- Iron of a cage rotor in a four-pole motor.
- Turns in a stator 60 mm long with a 67 mm bore and 24 slots. Air gap wanted: 0.25 to 0.35 mm a side.
- Pressed onto a shaft seat of 20.03 mm; torque 1.7 Nm either way.
- An aluminium alloy cage is die-cast through it, with end rings from about 38 to 65 mm across. The alloy conducts modestly, so the bars need at least 750 mm² of section in all.
- The peak field in the gap is 0.8 T.
- It should start smoothly, without cogging.
- 20,000 a year.

Stamped 0.5 mm sheets, interlocked, make the 60 mm stack. Eighteen closed slots give about 47 mm² each, 850 mm² in all. A bridge of 0.58 mm closes each slot at the rim. It keeps the molten cage in, and is just wider than the sheet is thick, so it can be stamped.

The stack twists by 15 degrees from end to end. That is one stator slot, so no bar ever faces a whole slot mouth at once, and the rotor doesn't cog.

Large bars cost iron. The teeth are 4.8 mm wide on a pitch of 11.6 mm, so they work at 0.8 x 11.6 / 4.8 = 1.9 T, close to saturation. I accept that, and the no-load current has to be measured.

After casting, bore and outside are ground in one holding to 20 and 66.4 mm. That keeps the 0.3 mm gap even. The bore is 0.03 mm tight on the shaft.

CAD program (CadQuery, mm):

```python
"""Rotor core."""

import math
import cadquery as cq

ROTOR_BORE_R = 10
CORE_L = 60
STATOR_BORE_R = 33.5
AIR_GAP = 0.3
BARS = 18
SKEW = 15
BAR_R = 21.3
BAR_W = 2.6
BAR_SIDE = 8.2


def pear(r, width, side, flare):
    """A slot between parallel teeth, from radius r outward to a round end."""
    end_width = width + 2 * side * math.sin(math.radians(flare))
    return (
        cq.Workplane("XY")
        .moveTo(r, -width / 2)
        .polarLine(side, -flare)
        .tangentArcPoint((0, end_width), relative=True)
        .lineTo(r, width / 2)
        .close()
    )


def rotor_bars():
    bar = pear(BAR_R, BAR_W, BAR_SIDE, 180 / BARS).twistExtrude(CORE_L, SKEW).val()
    return (
        cq.Workplane("XY")
        .polarArray(0, 0, 360, BARS)
        .eachpoint(lambda loc: bar.moved(loc))
    )


core = (
    cq.Workplane("XY")
    .circle(STATOR_BORE_R - AIR_GAP)
    .circle(ROTOR_BORE_R)
    .extrude(CORE_L)
    .cut(rotor_bars())
)

result = core
```
